The moving half of a drone's arm joint links the hinge pin to a carbon tube, 28 mm outside and 25 mm inside. We want a single part for all four arms, 400 a year.

From the hinge point on the tube's axis, x runs outward and z along the pin, which stands at y 15. The fixed fork opens 22.2 mm and the pin turns in two flanged bushes, 8 mm outside, with 1 mm flanges. The fork's tongue fills the space beyond y -8 as far as x 25. Its back is an 8° cone, radius 17.5 mm at x 15. A locking sleeve with an M32 x 2 thread closes over both halves.

The tube starts at x 46. At x 75 it has a 3 mm dowel hole, which for the four arms lies at 94, 197, 266 or 343° from +z, right-handed about x. Leads pass through and bend as the arm folds 104° toward +y. The rotor lifts up to 78 N at x 396.

Thread, cone and spigot must share one axis, so I turn them from 6061-T6 bar and mill the lug and the flat afterwards.

The lug is 20 mm thick, which makes 22 mm with the bush flanges and leaves 0.2 mm in the fork. The flat at y -8 meets the tongue and stops the arm. The knuckle's own cone lies 0.05 mm below the tongue's, so the sleeve grips the tongue first and wedges it against the flat.

Beyond the M32 x 2 thread a spigot, 24.8 mm across and 34 mm long, is bonded into the tube with 0.1 mm for glue. At its root, 78 N x 350 mm = 27 N m over 728 mm³ gives 37 MPa.

The 12 mm cable bore widens to 21 mm from the thread outward to save mass, and is flared on the pin's side, where the leads bend. Four dowel holes, one for each arm's angle, let the same part serve everywhere.

The model, in build123d:

```python
"""Arm knuckle. Moving half of the fold: the lug for the pin, the M32 x 2 thread for the sleeve, the spigot for the tube."""

import math
from build123d import *

FRONT = dict(hinge=(81, -169, 296), heading=-23, length=396, drop=37, lean=-13)
REAR = dict(hinge=(93, 196, 318), heading=30, length=332, drop=30, lean=8)
ARMS = [(FRONT, 1, 1), (FRONT, -1, -1), (REAR, 1, -1), (REAR, -1, 1)]  # kind, side, spin seen from above
DROOP = 5.5
CANT = 4
TUBE_D, TUBE_BORE, GLUE_GAP = 28, 25, 0.1
DOWEL_D = 3
TUBE_DOWEL_X = 75
TUBE_DOWEL_L = 4
PIN_OFFSET = 15
BUSH_D = 8
LUG_R = 6.5
LUG_HALF = 10
LUG_END = 11
LUG_GROOVES, LUG_GROOVE_W, LUG_GROOVE_DEPTH, LUG_GROOVE_FROM = (-5.5, 0, 5.5), 3.175, 1.2, 5  # between the ribs on the lug's back
LOCK_R = 17.5
LOCK_FLAT = 8
LOCK_CONE = 8
CONE_START = 15
TONGUE_END = 25
FLARE_AT, FLARE_R, FLARE_D, FLARE_ARC = (1.5, 14), 8, 9.525, 85  # the leads bend round this when the arm folds
THREAD_D = 32
THREAD_START = 28
KNUCKLE_END = 46
RELIEF_D = 29
SPIGOT_L, SPIGOT_BORE, CABLE_BORE = 34, 21, 12


def sin(angle):
    return math.sin(math.radians(angle))


def cos(angle):
    return math.cos(math.radians(angle))


def tan(angle):
    return math.tan(math.radians(angle))


FLIP = Rot(180, 0, 0)


def arm_frame(kind, side):
    """At the hinge, x along the arm, z up."""
    x, y, z = kind["hinge"]
    return Pos(side * x, y, z) * Rot(0, 0, 90 - side * (90 - kind["heading"])) * Rot(0, DROOP, 0)


def hinge_frame(kind, side, spin):
    """At the hinge, x along the arm, y toward the side to which it folds, z along the pin."""
    return arm_frame(kind, side) * Rot(spin * kind["lean"] + 90 * (1 - spin), 0, 0)


def tip_frame(kind, side, spin):
    """On the tube's axis over the motor, canted so that thrust helps yaw."""
    return arm_frame(kind, side) * Pos(kind["length"], 0, 0) * Rot(spin * CANT, 0, 0)


def polygon(points):
    """A polygon that faces up, whichever way round its points run."""
    area = sum(a[0] * b[1] - a[1] * b[0] for a, b in zip(points, [*points[1:], points[0]]))
    return Face(Wire.make_polygon([(*p, 0) for p in (points if area > 0 else points[::-1])]))


def turned(points, axis=Axis.Z):
    """A solid of revolution from (radius, place along the axis) points."""
    with BuildPart() as part:
        with BuildSketch(Plane.XZ) as profile:
            add(polygon(points if axis == Axis.Z else [(along, r) for r, along in points]))
        revolve(profile.sketch, axis)
    return part.part


def block(xs, ys, zs):
    return Solid.make_box(xs[1] - xs[0], ys[1] - ys[0], zs[1] - zs[0], Plane((xs[0], ys[0], zs[0])))


def peg(frame, d, start, end):
    """A cylinder along a frame's z."""
    return Solid.make_cylinder(d / 2, end - start, Plane(frame * Pos(0, 0, start)))


def cone_r(x):
    """The radius of the lock's cone."""
    return LOCK_R - (x - CONE_START) * tan(LOCK_CONE)


def lug_outline():
    with BuildSketch() as outline:
        with BuildLine():
            reach = PIN_OFFSET + LOCK_FLAT
            spread = math.degrees(math.asin(LUG_R / reach))
            touch = (-LUG_R * cos(spread), PIN_OFFSET - LUG_R * sin(spread))
            Polyline(touch, (0, -LOCK_FLAT), (LUG_END, -LOCK_FLAT), (LUG_END, PIN_OFFSET + LUG_R), (0, PIN_OFFSET + LUG_R))
            ThreePointArc((0, PIN_OFFSET + LUG_R), (-LUG_R, PIN_OFFSET), touch)
        make_face()
    return outline.sketch


KNUCKLE_PLAY, RELIEF_START = 0.05, TONGUE_END - 0.5  # the knuckle's cone lies under the tongue's, so that the sleeve bears on the tongue first
KNUCKLE_PROFILE = [(LOCK_R - KNUCKLE_PLAY, LUG_END), (LOCK_R - KNUCKLE_PLAY, CONE_START), (cone_r(RELIEF_START) - KNUCKLE_PLAY, RELIEF_START),
                   (RELIEF_D / 2, RELIEF_START), (RELIEF_D / 2, THREAD_START), (THREAD_D / 2, THREAD_START),
                   (THREAD_D / 2, KNUCKLE_END - 1.3), (THREAD_D / 2 - 1.3, KNUCKLE_END), (TUBE_BORE / 2 - GLUE_GAP, KNUCKLE_END),
                   (TUBE_BORE / 2 - GLUE_GAP, KNUCKLE_END + SPIGOT_L - 0.6), (TUBE_BORE / 2 - GLUE_GAP - 0.6, KNUCKLE_END + SPIGOT_L)]
KNUCKLE_BORE_END = THREAD_START + 4


def dowel_turn(kind):
    """From the tube's underside to its dowel hole, about x."""
    return 0 if kind is FRONT else 90


def tube_dowel(kind, side, spin):
    """On the tube's surface, z outward. Each arm has a hole of its own in the knuckle, which sets the cant of its motor."""
    return tip_frame(kind, side, spin) * Pos(TUBE_DOWEL_X - kind["length"], 0, 0) * Rot(180 + dowel_turn(kind), 0, 0) * Pos(0, 0, TUBE_D / 2)


KNUCKLE_DOWELS = [hinge_frame(*arm).inverse() * tube_dowel(*arm) * FLIP for arm in ARMS]

end = KNUCKLE_END + SPIGOT_L
with BuildPart() as part:
    add(turned([(0, LUG_END), *KNUCKLE_PROFILE, (0, end)], Axis.X))
    extrude(lug_outline(), LUG_HALF, both=True)
    add(block((-10, TONGUE_END + 1), (-30, -LOCK_FLAT), (-30, 30)), mode=Mode.SUBTRACT)
    with BuildSketch(Plane.XZ.offset(-PIN_OFFSET - LUG_R)) as grooves:
        with Locations(*[(LUG_END, z) for z in LUG_GROOVES]):
            SlotCenterToCenter(2 * (LUG_END - LUG_GROOVE_FROM), LUG_GROOVE_W)
    extrude(grooves.sketch, LUG_GROOVE_DEPTH, mode=Mode.SUBTRACT)
    cone = (SPIGOT_BORE - CABLE_BORE) / 2 / tan(59)
    add(turned([(0, -10), (CABLE_BORE / 2, -10), (CABLE_BORE / 2, KNUCKLE_BORE_END - cone), (SPIGOT_BORE / 2, KNUCKLE_BORE_END), (SPIGOT_BORE / 2, end), (0, end)], Axis.X), mode=Mode.SUBTRACT)
    with BuildSketch(Plane.YZ.offset(FLARE_AT[0])) as flare:
        with Locations((FLARE_AT[1] - FLARE_R - FLARE_D / 2, 0)):
            Circle(FLARE_D / 2)
    revolve(flare.sketch, Axis((*FLARE_AT, 0), (0, 0, -1)), FLARE_ARC, mode=Mode.SUBTRACT)
    add([peg(Pos(0, PIN_OFFSET, 0), BUSH_D, -LUG_HALF, LUG_HALF), *(peg(frame, DOWEL_D, 0, TUBE_DOWEL_L + 1) for frame in KNUCKLE_DOWELS)], mode=Mode.SUBTRACT)

result = part.part
```
